This worm wheel turns the drive axle that pulls a pipe cutter along its chains.

The worm is steel, hardened and polished: single-start, left-handed, module 2.5, 34 mm reference diameter and 39 mm over the tips. Its axis crosses 50 mm above the axle's, at right angles. The axle must turn once for 26 turns of the worm.

The axle's seat is 28 mm. A shoulder on one side and a spacer on the other leave exactly 36 mm between them. The seat can take parallel keys 8 × 7 × 32, which stand 3 mm out of it.

The rated torque is 150 N m. A slip clutch ahead of the worm can let up to 240 N m through when the cutter meets an obstacle. The wheel turns slower than once in three minutes, dipping in oil. Yearly need: 200.

Slow sliding against hardened steel calls for phosphor bronze. The wheel has 26 teeth of module 2.5, a 32.5 mm pitch radius, so 240 N m puts 7.4 kN on the mesh. To spread it, the rim is 24 mm wide and hollowed to a 14.5 mm radius round the worm. I estimate 89 MPa of shear at the tooth roots against about 100 allowed, so the clutch's setting matters.

Two keys, opposite each other, drive the axle. Their straight sides are 24 mm long and 3 mm deep in the hub, which gives 240 / 0.014 / 144 = 119 MPa at a slip. One key alone would double that, too much for the bronze.

The 46 mm hub is 36 mm long and fills the gap, so shoulder and spacer locate the wheel under its worm. At 200 a year the blank is turned from bar and broached, and the teeth are hobbed. They wrap round the worm, which a cutter in a dividing head can't copy, so the hob has the worm's left-hand thread, measures 40.25 mm over its tips, and is fed straight in until the axes are 50 mm apart.

The model, in CadQuery:

```python
"""Axle wheel. The axle lies along Z, with the middle of the rim at z = 0. The worm's axis runs along Y, FEED_Z out from the axle's towards +X."""

from math import atan2, cos, degrees, hypot, pi, radians, sin, sqrt, tan
import cadquery as cq

EDGE = 0.5
KEY = (8, 7, 4)  # DIN 6885: width, height, depth in the shaft
KEY_GAP = 0.3
FEED_Z = 50
PRESSURE, BACKLASH = 20, 0.12
MODULE = 2.5
WORM_LEAD = pi * MODULE

# A single-start worm and its throated wheel. HAND is -1 for a left-hand worm.
WORM_D = 34  # its lead angle is 4.2 degrees, so it locks itself
HAND = -1
TEETH = 26
FACE = 24
THROAT_R = 14.5

AXLE_HUB = 36
HUB_D = 46
BORE_D = 28


def polar(radius, angle):
    return radius * cos(radians(angle)), radius * sin(radians(angle))


def blank():
    """The turned wheel, its rim hollowed round the worm."""
    rise = 0.4 * MODULE
    throat = FEED_Z - THROAT_R
    rim, half = throat + rise, sqrt(THROAT_R ** 2 - (THROAT_R - rise) ** 2)
    hub, bore, end = HUB_D / 2, BORE_D / 2, AXLE_HUB / 2
    return (
        cq.Workplane("XZ")
        .moveTo(bore + EDGE, -end)
        .lineTo(hub - EDGE, -end)
        .lineTo(hub, -end + EDGE)
        .lineTo(hub, -FACE / 2)
        .lineTo(rim, -FACE / 2)
        .lineTo(rim, -half)
        .threePointArc((throat, 0), (rim, half))
        .lineTo(rim, FACE / 2)
        .lineTo(hub, FACE / 2)
        .lineTo(hub, end - EDGE)
        .lineTo(hub - EDGE, end)
        .lineTo(bore + EDGE, end)
        .lineTo(bore, end - EDGE)
        .lineTo(bore, -end + EDGE)
        .close()
        .revolve(360, (0, 0, 0), (0, 1, 0))
    )


def keyway_top(d):
    return d / 2 + KEY[1] - KEY[2] + KEY_GAP


def worm_flank(side, z, height):
    """A point on a flank of a worm wheel's gap at +X, as the worm generates it: in the section at z, at a height above the root."""
    def on_worm(x):
        half = WORM_LEAD / 4 + BACKLASH / 2 - (hypot(FEED_Z - x, z) - WORM_D / 2) * tan(radians(PRESSURE))
        return side * half + HAND * MODULE / 2 * atan2(z, FEED_Z - x)

    rolling, root = MODULE * TEETH / 2, FEED_Z - sqrt((WORM_D / 2 + 1.25 * MODULE) ** 2 - z ** 2)
    low, high, x, contact = root, root + height, root, 0
    while high - low > 1e-7:
        x = (low + high) / 2
        contact = (rolling - x) * 0.002 / (on_worm(x + 0.001) - on_worm(x - 0.001))
        low, high = (x, high) if hypot(x, contact) < root + height else (low, x)
    return cq.Vector(*polar(root + height, degrees(atan2(contact, x) - (contact - on_worm(x)) / rolling)), z)


def worm_profile(side, z):
    return [worm_flank(side, z, 2.6 * MODULE * k / 6) for k in range(7)]


def worm_gaps():
    sections = []
    for k in range(-3, 4):
        left, right = (worm_profile(side, k * (FACE + 1) / 6) for side in (1, -1))
        sections.append(cq.Wire.assembleEdges([
            cq.Edge.makeSpline(left, parameters=list(range(7))),
            cq.Edge.makeLine(left[-1], right[-1]),
            cq.Edge.makeSpline(right, parameters=list(range(7))),
            cq.Edge.makeLine(right[0], left[0]),
        ]))
    gap = cq.Solid.makeLoft(sections)
    return [gap.rotate(cq.Vector(0, 0, 0), cq.Vector(0, 0, 1), 360 * (k + 0.5) / TEETH) for k in range(TEETH)]


keyways = cq.Workplane("XY").box(2 * keyway_top(BORE_D), KEY[0], 200)
wheel = blank().cut(keyways)
result = wheel.newObject([wheel.val().cut(*worm_gaps())]).clean()
```
